Please design the upright frame side on the latch side of a fire exit door; 3,000 a year. Datums are the floor, the jamb's face toward the opening (depth into the wall from there), and the push face of the shut leaf.

- Leaf: 45 mm thick, edge 13 mm into the wall. It needs a 3 mm gap and a stop 4 mm in front of its push face, with room for an 8 mm seal centred 8.5 mm in.
- Strike: 24 mm wide, two M6 screws at 997 and 1,067 mm height, 20 mm in front of the push face. It brings 1,000 N toward the leaf. Its screws thread into a tapped plate, 100 × 22 × 6 mm, welded behind the soffit.
- Wall: M8 anchors at 140, 745, 1,350 and 1,955 mm, 21 mm behind the push face, tightened from the opening with a 13 mm socket. They clamp stirrups, 98 × 30 × 2 mm, welded inside the jamb across its wall side.
- Floor: an anchor foot 30 × 2 mm passes into the opening, centred 32 mm in front.
- Head: same section, mitred, underside at 2,050 mm and top at 2,100 mm.

It stands in a wall at least 150 mm thick, with rain on the leaf side.

One folded section can form soffit, stop and rebate together, so the jamb is 1.5 mm galvanised steel, laser cut, folded and powder coated with the welded frame.

The rebate lies 16 mm behind the soffit: 13 mm for the leaf's edge and 3 mm of gap. It is 50 mm deep, from the stop to 1 mm past the leaf's outer face. The 16 mm stop carries the seal wholly behind the leaf's edge.

The soffit is 56 mm deep. That takes the strike and the 32 mm slot for the floor anchor, and leaves 8 mm of flat before the front bend. Total depth is 106 mm, within the wall. The wall-side edge of each face is turned in by 12 mm.

The anchor holes are 22 mm, so washer and socket pass through. The strike's holes are 6.6 mm, for M6. At the top the mitre steps round the bends, where a plain diagonal cut would run through the curved metal. The bend at the stop ends at 2,063.5 mm, but the flat rebate wall behind it runs on to 2,066 mm, where the head's rebate lies. If the walls of jamb and head both ended with that bend, 2.5 mm short, they would leave a 3.5 mm gap along the corner, too wide to weld soundly in 1.5 mm sheet. As drawn, the head's wall does still end 2.5 mm short of the jamb's, and that gap too is too wide. Before the frame is made, the head's designer must therefore run its rebate wall 2.5 mm further at each end, up to the jamb's, everywhere but in the bend. The two walls then meet edge to edge. Only the bend leaves a small three-sided hole, 3.5 mm at its widest and 2.5 mm long, to be filled with weld.

CAD program (OpenSCAD, mm):

```openscad
// Latch jamb.

$fn = 96;

M6 = 6.6;
FRAME_H = 2100;
FACE = 50;
FRAME_T = 1.5;
FRAME_R = 2.5;
// the frame's front, stop and back; the leaf's push face is y = 0
FRONT = -60;
STOP_Y = -4;
BACK = 46;
STOP = 16;
BACKBEND = 12;
HEAD_Z = FRAME_H - FACE;
// wall anchors
STIRRUP_Z = [140, 745, 1350, 1955];
STIRRUP_T = 2;
ANCHOR_Y = 21;
ACCESS_D = 22;
// floor anchors
FOOT_Y = -32;
FOOT_W = 30;
FIXING_PITCH = 70;  // the strike's screws
BAR_Z = 1032;
STRIKE_Z = 20;

zone = FRAME_R + FRAME_T;  // the mitres step round the bends
eps = 0.01;

// The frame's outline with rounded bends, moved inwards by inset
module outline(inset = 0) {
    // the bend at the stop turns the other way
    offset(r = -FRAME_R - inset)
        offset(r = FRAME_R + zone)
            offset(delta = -zone)
                polygon([[FACE, BACK], [STOP, BACK], [STOP, STOP_Y],
                         [0, STOP_Y], [0, FRONT], [FACE, FRONT]]);
}

module profile() {
    difference() {
        outline();
        outline(FRAME_T);
        // the gap between the backbends
        translate([FACE - FRAME_T - eps, FRONT + BACKBEND])
            square([FRAME_T + 2 * eps, BACK - FRONT - 2 * BACKBEND]);
    }
}

module mitre(edge, start, end) {
    translate([0, end + eps, HEAD_Z])
        rotate([90, 0, 0])
            linear_extrude(end - start + 2 * eps)
                polygon([[edge - eps, edge], [edge + zone, edge], [edge + zone, edge + zone],
                         [FACE - zone, FACE - zone], [FACE + eps, FACE - zone],
                         [FACE + eps, FACE + eps], [edge - eps, FACE + eps]]);
}

// Single-rebate profile along z; x runs from the soffit into the wall.
module frame_member() {
    flat = STOP_Y + FRAME_R;
    difference() {
        linear_extrude(FRAME_H) profile();

        // only the bend at the stop ends below the head's rebate
        translate([STOP - FRAME_R, STOP_Y - FRAME_T - eps, HEAD_Z + STOP - FRAME_R])
            cube([zone + FRAME_R, zone + eps, FACE]);

        // the mitre starts at the soffit, and behind that bend at the rebate wall, which so meets the head's
        mitre(0, FRONT, flat);
        mitre(STOP, flat, BACK);
    }
}

// Cuts a shape drawn in (y, z) through the sheet whose face is at x
module punch(x = 0) {
    translate([x - eps, 0, 0])
        rotate([90, 0, 90])
            linear_extrude(FRAME_T + 2 * eps)
                children();
}

// the wall anchors are driven through these holes, which are then plugged
module access() {
    punch(STOP)
        for (z = STIRRUP_Z)
            translate([ANCHOR_Y, z]) circle(d = ACCESS_D);
}

// the floor anchor's foot passes here
module foot() {
    punch()
        translate([FOOT_Y, 0])
            offset(r = 1) offset(delta = -1)
                square([FOOT_W + 2, 4 * STIRRUP_T + 2], center = true);
}

module strike() {
    punch()
        for (side = [-1, 1])
            translate([-STRIKE_Z, BAR_Z + side * FIXING_PITCH / 2]) circle(d = M6);
}

difference() {
    frame_member();
    access();
    foot();
    strike();
}
```
